Design the corner post between the two open sides of a large 3D printer. Heights count from its lower end; the top is at 1,540 mm. Beams 80 mm square meet its two inward sides, centred at 40 and 1,500 mm. The long beams take M8 bolts at 20 and 1,480 mm, the end beams at 60 and 1,520 mm, each in pairs 40 mm apart. A guide rail for the bed runs from 258 to 1,358 mm on the side that faces along the machine, 20 mm from the inner edge, on M4 screws. On the same line, end stops take M8 bolts at 220, 245, 1,371 and 1,396 mm, and each stop may be pushed along the post with 2.8 kN. A foot plate is held by four M8 screws on a 40 mm square. Door hinges, a door jamb and two corner plates are screwed to the outer sides; covers screwed to the beams lie flat over the lowest 80 mm. Forty are made a year.

Nearly everything here is screwed on 20 mm from an edge, so a slotted 80 x 80 profile in 6063-T6 fits: the rail, hinges, jamb and corner plates need no holes at all. It is sawn to 1,540 mm, drilled in a jig and anodised.

Beams and stops are bolted through the post from its outer sides. Each hole is 9 mm, opened to 13.5 mm for the first 40 mm, so the heads sink past the first row of cores and bear on the second. Nothing stands out under the covers, and M8 x 50 screws reach.

The pairs for the two beam directions lie 40 mm apart in height, so they pass each other inside the post.

A stop holds by friction: 2.8 kN over two bolts at 0.15 needs 9.3 kN of preload each, which M8 gives. Only the lower end's four cores are tapped, for the foot plate.

The model, in build123d:

```python
"""Near front post. It stands along z with its middle at the origin, so a height in the brief is z + 770; its outer sides face -x and -y.
The heights among the constants count from the floor, 30 below its lower end."""

from build123d import *

CELL, SMALL_CELL = 40, 20  # grids of the slotted profiles: slot 8 and slot 6
SLOTS = {CELL: dict(mouth=8.2, lip=4.5, wide=20, floor=13.2, deep=12, core=8, corner=3), SMALL_CELL: dict(mouth=6.2, lip=1.8, wide=11.4, floor=5.8, deep=6, core=5, corner=1.5)}
BEAM = 2 * CELL
UNDERSIDE, GANTRY_TOP = 30, 1570
GANTRY = GANTRY_TOP - BEAM
BASE_Z = UNDERSIDE + CELL
GANTRY_Z = GANTRY + CELL
POST_Z = (UNDERSIDE + GANTRY_TOP) / 2
REAR_RAIL_Z = 770
TRAVEL_Z = 1000
NOZZLE = Vector(480, 700, 1390)
BED_TOP = 918
BED_T = 6
MAGNET_T = 1.5
BUILD_SHEET_T = 0.5
BED_SPACER_T = 4
BED_UNDER = BED_TOP - BUILD_SHEET_T - MAGNET_T - BED_T
BED_Z = BED_UNDER - BED_SPACER_T - CELL
ARM_H = 60
Z_RISE = NOZZLE.Z - BED_TOP
Z_MIDDLE = BED_Z + Z_RISE - TRAVEL_Z / 2
Z_ENDS = {end: Z_MIDDLE + end * (TRAVEL_Z + ARM_H) / 2 for end in (-1, 1)}  # how low and how high the arm that carries the bed reaches on the rail
Z_STOP_BOLTS = (33, 58)
FINE = 1.5
PITCH = {3: 0.5, 4: 0.7, 5: 0.8, 6: 1, 8: 1.25, 12: 1.75, 24: FINE}
REAM_STOCK = 0.2
REAM_RUN_OUT = 1.5
CLEAR = {3: 3.4, 4: 4.5, 5: 5.5, 6: 6.6, 8: 9}
X, Y, Z = Vector(1, 0, 0), Vector(0, 1, 0), Vector(0, 0, 1)
BOTH = (-1, 1)
CUT = Mode.SUBTRACT


def at(point, out=Z, along=None):
    """A place whose z points out of a face, and whose x runs along it."""
    return Location(Plane(Vector(point), along or (Y if abs(out.X) > 0.9 else X), out))


def level(points, z, out=Z):
    return [at((x, y, z), out) for x, y in points]


def hole(spots, d, depth, tap=False, blind=False, sink=0, head=None, ream=False):
    """Drilled holes. sink: a countersink's diameter; head: a counterbore's diameter and depth."""
    core, deep = (d - PITCH[d], depth + 3 * PITCH[d]) if tap else (round(d - REAM_STOCK, 1), depth + REAM_RUN_OUT) if ream else (d, depth)
    mouth = [(sink / 2, 0), (d / 2, (d - sink) / 2)] if sink else [(head[0] / 2, 0), (head[0] / 2, -head[1]), (d / 2, -head[1])] if head else [(d / 2, 0)]
    floor = [*([(core / 2, -depth), (core / 2, -deep)] if tap or ream else []), (0, -deep - 0.3 * core)] if blind else [(0, -depth)]
    with BuildPart(mode=Mode.PRIVATE) as drill:
        turned([(0, 0), *mouth, (d / 2, -depth), *floor])
    with Locations(*spots):
        add(drill.part, mode=CUT)


def turned(profile, mode=Mode.ADD):
    """A profile (radius, z) revolved about z."""
    with BuildSketch(Plane.XZ, mode=Mode.PRIVATE) as half:
        Polygon(*profile, align=None)
    revolve(half.sketch, Axis.Z, mode=mode)


def cells(count, cell=CELL):
    return [(k - (count - 1) / 2) * cell for k in range(count)]


def t_slot(cell):
    """A slot that opens toward +y from y = 0."""
    s = SLOTS[cell]
    half = [(s["mouth"] / 2, 1), (s["mouth"] / 2, -s["lip"]), (s["wide"] / 2, -s["lip"]), (s["wide"] / 2, (s["wide"] - s["floor"]) / 2 - s["deep"]), (s["floor"] / 2, -s["deep"])]
    Polygon(*[(-x, y) for x, y in half], *half[::-1], align=None, mode=CUT)


def slotted_section(nx, ny, cell=CELL):
    w, h, core = nx * cell / 2, ny * cell / 2, SLOTS[cell]["core"]
    with BuildSketch(mode=Mode.PRIVATE) as section:
        RectangleRounded(2 * w, 2 * h, SLOTS[cell]["corner"])
        for turn, count, reach in ((0, nx, h), (90, ny, w), (180, nx, h), (270, ny, w)):
            with Locations(*[Rot(0, 0, turn) * Pos(c, reach) for c in cells(count, cell)]):
                t_slot(cell)
            if count == 2 and turn < 180:  # the hollow between two cores
                side = [(12, reach - 13.4), (8, reach - 9.4), (8, reach - 2.5)] if cell == CELL else [(6, reach - 7.4), (2.8, reach - 4.2), (2.8, reach - 1.8)]
                side = [(x, -y) for x, y in side[::-1]] + side
                Polygon(*side, *[(-x, -y) for x, y in side], rotation=turn, align=None, mode=CUT)
        with GridLocations(cell, cell, nx, ny):
            Circle(round(core - PITCH[core], 1) / 2, mode=CUT)
        if cell == CELL:
            with GridLocations(2 * w - 10, 2 * h - 10, 2, 2):
                Rectangle(5.6, 5.6, mode=CUT)
    return section.sketch


def profile(nx, ny, length, tapped=BOTH, bolts=(), plain=(), cell=CELL, bolt=8):
    """A sawn length along z. tapped: the ends whose cores are tapped.
    bolts: (face, across, z), through holes whose screw head sinks to the last core; plain: (face, across, z, diameter)."""
    core = SLOTS[cell]["core"]

    def mouth(face, across, z):
        return at((face.X * nx * cell / 2, across, z) if face.X else (across, face.Y * ny * cell / 2, z), face)

    with BuildPart() as bar:
        extrude(slotted_section(nx, ny, cell), length / 2, both=True)
        for end in tapped:
            hole(level([(x, y) for x in cells(nx, cell) for y in cells(ny, cell)], end * length / 2, Z * end), core, 3 * core + 1, tap=True)
        through = {(abs(face.X), across, z): (face, across, z, CLEAR[bolt]) for face, across, z in bolts}
        for face, across, z, d in [*through.values(), *plain]:
            hole([mouth(face, across, z)], d, (nx if face.X else ny) * cell)
        for face, across, z in bolts:
            hole([mouth(face, across, z)], 13.5, cell if (nx if face.X else ny) == 2 else SLOTS[cell]["lip"] + 0.5, blind=True)
    return bar.part


side = -1
end = -1

beams = [(face, c, z + row - POST_Z) for z in (BASE_Z, GANTRY_Z) for face, row in ((Y * end, -CELL / 2), (X * side, CELL / 2)) for c in cells(2)]
z_stops = [(Y * end, -side * CELL / 2, z + way * bolt - POST_Z) for way, z in Z_ENDS.items() for bolt in Z_STOP_BOLTS]

result = profile(2, 2, GANTRY_TOP - UNDERSIDE, (-1,), beams + z_stops + [(Y * end, CELL / 2, REAR_RAIL_Z + c - POST_Z) for c in cells(2) if side > 0])
```
